Rear cover for the base and pedestal of an indoor robot. Datum: floor and centre line, y forward, mm.
- It closes the back from z 35 to 597. The front cover meets it at y −15, with half widths of 280 up to z 140, 262 at 250, 153 at 388, 121 at 500 and 119 at the top.
- Inside: wheels out to x ±264, castors back to y −239, and a fixed sleeve with half width 108 and its back at y −125.
- Cover brackets with M4 threads: x ±58 and ±160 at z 124; x ±35 at z 249.
- Seam strips, bonded inside this cover's side edges from z 240 to 595, lap 16 mm under the front cover, which is screwed to them. Their upper ends bear on the sleeve.
- Devices: 22 mm at x ±35 and 12 mm at x 0, all at z 282; 22 mm at x 0 and ±222, z 124.
- The torso's tail comes down behind the sleeve to z 530, with half width 95 at z 597. A hand's thickness stays free below it.
- The electronics inside need air.
- In full view, wiped daily. 120 a year.

A shell over half a metre wide and high, at 120 a year, suits vacuum forming: one simple mould and a router. ABS forms well, takes paint and stands a damp cloth. The wall of 2.6 mm is the average after forming: drawn 255 mm deep, the sheet stretches to about 1.8 times its area, so it must start at 2.6 x 1.8 = 4.7 mm, which means 5 mm stock.

The mould must let go toward the back, so the sides lean in by 3 degrees from the seam. The edge stops 0.1 mm short of the seam plane. Low down the plan is nearly square, to clear wheels and castors; higher up it draws in to the pedestal.

The router cuts a notch for the tail. Its floor at z 457 leaves 73 mm under the lowest tail, and its sides clear the tail by about 6 mm at the rim. Eight slots of 50 x 7 mm let air through. The device holes are 0.3 mm over size, and the screw holes are 4.5 mm. Both are drilled in a jig, because a formed sheet gives no datum for them.

CAD program (CadQuery, mm):

```python
"""Back base cover."""

import math
import cadquery as cq

PARTING, DRAFT = -15, 3  # formed covers part in a front and a back half
BASE = tuple((*row, PARTING) for row in (
    (0, 280, -270, 338, 4.5, 5.5), (140, 280, -270, 338, 4.5, 5.5),  # the plinth, squared off over wheels and castors
    (250, 262, -270, 272, 2.5, 2.6), (300, 258, -264, 270, 2.5, 2.6), (330, 240, -244, 252, 2.5, 2.6),
    (358, 196, -202, 208, 2.5, 2.6), (388, 153, -163, 168, 3.0, 2.9), (430, 130, -142, 147, 4.0, 3.5), (500, 121, -136, 139, 4.5, 3.8),
    (640, 118, -134, 136, 4.6, 3.8)))
BASE_WALL = 2.6
PARTING_GAP = 0.2
RIM_Z = 597
SKIRT_Z = 35
NOTCH, NOTCH_RADIUS = ((80, 457), (102, RIM_Z + 8)), 12
PORT_X, PORT_Z = 35, 282  # main switch and charging socket, with the wheel brakes' release between them
SONAR_X, SONAR_Z = (-222, 0, 222), 124  # ultrasonic sensors in the base's back
VENTS = [(x, z) for x in (-100, 100) for z in (190, 204, 218, 232)]
CLEAR = 4.5
SKIRT_SCREW_X, SKIRT_SCREW_Z, STAY_Z = (-160, -58, 58, 160), 124, 249


def stations(rows, step):
    """Rows at even steps, on curves that pass through the given rows and never overshoot them."""
    runs = [math.hypot(b[0] - a[0], max(abs(v - u) for u, v in zip(a[1:4], b[1:4]))) for a, b in zip(rows, rows[1:])]
    rates = [[(v - u) / h for u, v in zip(a, b)] for a, b, h in zip(rows, rows[1:], runs)]
    slopes = [rates[0], *([2 * p * q / (p + q) if p * q > 0 else 0 for p, q in zip(a, b)] for a, b in zip(rates, rates[1:])), rates[-1]]
    out, count = [], 6 * max(round(sum(runs) / step / 6), 2) + 1  # at these counts a loft stays cubic
    for i in range(count + 1):
        s, k = i * sum(runs) / count, 0
        while k < len(runs) - 1 and s > runs[k]:
            s, k = s - runs[k], k + 1
        t, h = s / runs[k], runs[k]
        out.append([(1 + 2 * t) * (1 - t) ** 2 * a + t * (1 - t) ** 2 * h * p + t * t * (3 - 2 * t) * b + t * t * (t - 1) * h * q
                    for a, b, p, q in zip(rows[k], rows[k + 1], slopes[k], slopes[k + 1])])
    return out


def girths(rows, step):
    """For each station, the point of its section at an angle. The back half leans in from the parting by its draft."""
    def girth(row, lean):
        height, width, low, high, n_low, n_high, mid = row

        def point(turn):
            c, s = math.cos(turn), math.sin(turn)
            n, reach = (n_high, high - mid) if s > 0 else (n_low, mid - low)
            r = (abs(c) ** n + abs(s) ** n) ** (-1 / n)
            return cq.Vector((width + lean * reach * r * s) * r * c, mid + reach * r * s, height)
        return point

    even = stations(rows, step)
    return [girth(row, math.tan(math.radians(DRAFT)) * min(math.hypot(1, (b[1] - a[1]) / (b[0] - a[0])), 1.5))
            for row, a, b in zip(even, even[:1] * 2 + even, even[2:] + even[-1:] * 2)]


def base_skin(depth=0, step=20, count=48):
    """A smooth upright solid through the rows; with a depth, what lies so far under its surface."""
    net = [[point((k + 3.5) * math.tau / count) for k in range(count)] for point in girths(BASE, step)]
    wires = []
    for i, loop in enumerate(net):
        before, after = net[max(i - 1, 0)], net[min(i + 1, len(net) - 1)]
        loop = [p - (loop[(k + 1) % count] - loop[k - 1]).cross(after[k] - before[k]).normalized() * depth for k, p in enumerate(loop)]
        if i in (0, len(net) - 1):
            level = sum(q.z for q in loop) / count
            loop = [cq.Vector(p.x, p.y, level) for p in loop]
        wires.append(cq.Wire.assembleEdges([cq.Edge.makeSpline(loop, periodic=True, parameters=list(range(count + 1)))]))
    return cq.Workplane(obj=cq.Solid.makeLoft(wires))


def on_skin(x, z):
    """The plane on the back of the base at x and z; its normal points out of the face, toward a screw's head."""
    def spot(across, height):
        below, above = next((a, b) for a, b in zip(loops, loops[1:]) if b(0).z > height)
        share = (height - below(0).z) / (above(0).z - below(0).z)
        low, high = 0, -math.pi
        for _ in range(30):
            turn = (low + high) / 2
            p = below(turn) * (1 - share) + above(turn) * share
            low, high = (turn, high) if p.x > across else (low, turn)
        return p

    loops = girths(BASE, 4)
    out = (spot(x + 4, z) - spot(x - 4, z)).cross(spot(x, z + 4) - spot(x, z - 4))
    return cq.Plane(spot(x, z), cq.Vector(0, 0, 1).cross(out), out)


def rod(at, d, start, end):
    """A cylinder along the normal of a plane."""
    return cq.Workplane(at).workplane(offset=start).circle(d / 2).extrude(end - start)


# A row of screws near the floor, and one under the main switch and the charging socket each
skirt_sites = [(x, SKIRT_SCREW_Z) for x in SKIRT_SCREW_X] + [(x, STAY_Z) for x in (PORT_X, -PORT_X)]

# Place and diameter of each hole for a switch, socket or sensor in the back of the base
device_holes = [(x, PORT_Z, 22.3) for x in (PORT_X, -PORT_X)] + [(x, SONAR_Z, 22.3) for x in SONAR_X] + [(0, PORT_Z, 12.3)]

back_half = (
    cq.Workplane("XY", origin=(0, PARTING - PARTING_GAP / 2 - 200, SKIRT_Z))
    .box(1200, 400, RIM_Z - SKIRT_Z, centered=(True, True, False))
)
vents = cq.Workplane("XZ").pushPoints(VENTS).slot2D(50, 7).extrude(400)
notch = (
    cq.Workplane("XZ")
    .polyline([*NOTCH, *((-x, z) for x, z in reversed(NOTCH))])
    .close()
    .extrude(400)
    .edges("|Y")
    .edges("<Z")
    .fillet(NOTCH_RADIUS)
)

cover = base_skin().intersect(back_half).cut(base_skin(BASE_WALL)).cut(vents).cut(notch)
for x, z in skirt_sites:
    cover = cover.cut(rod(on_skin(x, z), CLEAR, -6, 3))
for x, z, d in device_holes:
    cover = cover.cut(rod(on_skin(x, z), d, -10, 5))

result = cover
```
